- A floor sensor looks out through a narrow slot in a robot's front cowl. This part fills the slot as a dark window band and carries the sensor.
- Datum: the plane on which the sensor's ears seat, at the slot's centre. Forward is out of the robot.
- Slot in the 3 mm cowl: 130 wide, 9 high, with nearly round ends.
- The cowl's outer face is curved. At the slot's mid-height it lies about 17.5 ahead of the datum in the middle, 11 at 30 to each side, and 15 near the ends. It also leans back: in the middle it lies about 22 ahead at the slot's lower edge and 13 at the upper.
- Sensor: 20 g, nose 24 × 6 and 22 long, ears 3 thick with two holes of 3.4, 42 apart. It looks 10 to 40° down, so nothing may stand in front of the nose.
- It goes in from behind, and must come out again for exchange.
- Indoors, wiped with cleaner. 20 a year.

The front must follow the cowl's curve while the back stays flat for the sensor. That makes a solid whose depth changes along its length, and printing in resin gives it directly.

The outline is 129.7 × 8.7, which leaves 0.15 all round for adhesive in the slot. The front stands 1 proud of the cowl, so the joint reads as a clean edge. The back is flat at the sensor's seat.

A window of 24.3 × 6.3 runs straight through for the nose. With the nose 22 long, its tip ends about 3 ahead of the visor's front at mid-height. The window leaves only 1.2 of resin above and below the nose. That is enough, as the cowl supports the visor and the sensor weighs 20 g.

Two pilot holes of 2.3, 9 deep and 42 apart, take tapping screws from behind. The sensor comes off without breaking the bond.

The downward view sets how far forward the back lies, on which the sensor seats. The visor's front leans back with the cowl, so the lip under the window stands out furthest. With the seat 3 further back, the nose's tip would be flush at mid-height, but the lip would stand about 2.8 ahead of it, and at 40° down it would shade the lowest 2.2 of the nose's 6. Here the tip reaches about 0.2 past the lip's upper edge, and at 40° down the view also clears the cowl's bulge further below, by about 0.5. About 4 of resin stays ahead of the pilot holes.

The part in CadQuery (millimetres):

```python
"""Knee visor, drawn where it sits in the robot: forward is -x, up is z, and the sensor's seat is centred on (-145, 0, 361)."""

import math
import cadquery as cq

BOND = 0.15
PILOT = {2.9: 2.3, 3.5: 2.8}
FAR = 500
COWL_ROWS = {
    320: [(-208, 0), (-194, 35), (-168, 62), (-168, 94), (-162, 123), (-141, 148), (-98, 159), (-25, 157), (66, 155), (134, 152), (181, 137), (197, 107), (202, 72), (204, 36), (205, 0)],
    355: [(-168, 0), (-160, 30), (-160, 58), (-166, 90), (-159, 120), (-138, 145), (-96, 156), (-25, 154), (55, 150), (112, 143), (153, 126), (171, 98), (176, 66), (178, 33), (178, 0)],
    395: [(-140, 0), (-143, 28), (-157, 56), (-163, 88), (-156, 118), (-136, 143), (-94, 154), (-25, 152), (42, 146), (88, 135), (122, 115), (139, 89), (145, 60), (147, 30), (147, 0)],
    435: [(-137, 0), (-141, 28), (-155, 56), (-161, 87), (-154, 117), (-134, 141), (-93, 152), (-25, 150), (32, 143), (72, 130), (100, 109), (114, 84), (120, 57), (122, 29), (122, 0)],
}
KNEE_SLOT = {"z": 361, "width": 130, "height": 9, "back": -145}  # so far forward that the sensor's nose reaches past the lip under its window
FLOOR_SENSOR = {"nose": (24, 6, 22), "bolts": 42}  # it looks 10 to 40 degrees down


def eased(rows):
    """The rows with two handles between each pair, on curves that never overshoot them."""
    steps = [math.hypot(b[0] - a[0], max(abs(v - u) for u, v in zip(a[1:], b[1:]))) for a, b in zip(rows, rows[1:])]
    rates = [[(v - u) / h for u, v in zip(a, b)] for a, b, h in zip(rows, rows[1:], steps)]
    blend = lambda p, q, h, k: math.copysign(min(abs(p * k + q * h) / (h + k), 2 * abs(p), 2 * abs(q)), p) if p * q > 0 else 0
    slopes = [rates[0], *([blend(p, q, h, k) for p, q in zip(a, b)] for a, b, h, k in zip(rates, rates[1:], steps, steps[1:])), rates[-1]]
    out = []
    for a, b, p, q, h in zip(rows, rows[1:], slopes, slopes[1:], steps):
        out += [a, [u + s * h / 3 for u, s in zip(a, p)], [u - s * h / 3 for u, s in zip(b, q)]]
    return out + [rows[-1]]


def cowl_section(z, *sizes):
    half = [complex(x, -y) for x, y in zip(sizes[::2], sizes[1::2])]
    ring = half + [p.conjugate() for p in half[-2:0:-1]]
    n = len(ring)
    ways = [(ring[(k + 1) % n] - ring[k - 1]) * 2 / 3 - (ring[(k + 2) % n] - ring[k - 2]) / 12 for k in range(n)]
    return [cq.Vector(p.real, p.imag, z) for k in range(n) for p in (ring[k], ring[k] + ways[k] / 3, ring[(k + 1) % n] - ways[(k + 1) % n] / 3)]


def bezier(a, b, c, d, t):
    s = 1 - t
    return a * (s**3) + b * (3 * s * s * t) + c * (3 * s * t * t) + d * (t**3)


def cowl_front(inset=0):
    """Control points of the cowl's front between z 355 and 395, smaller by inset; six patches side by side."""
    net = [cowl_section(*r) for r in eased([(z, *(v for p in half for v in p)) for z, half in COWL_ROWS.items()])]
    rings = []
    for i in range(3, 7):
        below, ring, above = net[i - 1 : i + 2]
        rings.append([ring[k] - (ring[k + 1] - ring[k - 1]).cross(above[k] - below[k]).normalized() * inset for k in range(-9, 10)])
    return rings


def point_at(column, z):
    """Where a curve that climbs the cowl passes the height z."""
    heights = [p.z for p in column]
    low, high = 0.0, 1.0
    for _ in range(50):
        middle = (low + high) / 2
        if bezier(*heights, middle) < z:
            low = middle
        else:
            high = middle
    p = bezier(*column, low)
    return cq.Vector(p.x, p.y, z)


def level_section(rings, z, back):
    """The cowl's front at the height z, closed by straight lines behind it."""
    steps = [k / 10 for k in range(11)]
    edges = []
    for k in range(0, 18, 3):
        points = [point_at([bezier(*ring[k : k + 4], u) for ring in rings], z) for u in steps]
        if k == 0:
            first = points[0]
        edges.append(cq.Edge.makeSpline(points, parameters=steps))
    last = points[-1]
    corners = [last, cq.Vector(back, last.y, z), cq.Vector(back, first.y, z), first]
    edges += [cq.Edge.makeLine(a, b) for a, b in zip(corners, corners[1:])]
    return cq.Wire.assembleEdges(edges)


front = cowl_front(-1)
cowl = cq.Solid.makeLoft([level_section(front, z, KNEE_SLOT["back"] + 10) for z in (356, 358.5, 361, 363.5, 366)])

seat = (KNEE_SLOT["back"], 0, KNEE_SLOT["z"])
width, height, _ = FLOOR_SENSOR["nose"]
nose = (
    cq.Workplane("YZ", origin=seat)
    .rect(width + 2 * BOND, height + 2 * BOND)
    .extrude(FAR, both=True)
    .edges("|X")
    .fillet(1)
)
visor = (
    cq.Workplane("YZ", origin=seat)
    .rect(KNEE_SLOT["width"] - 2 * BOND, KNEE_SLOT["height"] - 2 * BOND)
    .extrude(-FAR)
    .edges("|X")
    .fillet(min(7, KNEE_SLOT["height"] / 2 - 0.1) - BOND)
    .pushPoints([(-FLOOR_SENSOR["bolts"] / 2, 0), (FLOOR_SENSOR["bolts"] / 2, 0)])
    .circle(PILOT[2.9] / 2)
    .cutBlind(-9)
    .intersect(cq.Workplane(obj=cowl), clean=False)
    .cut(nose, clean=False)
)

result = visor
```
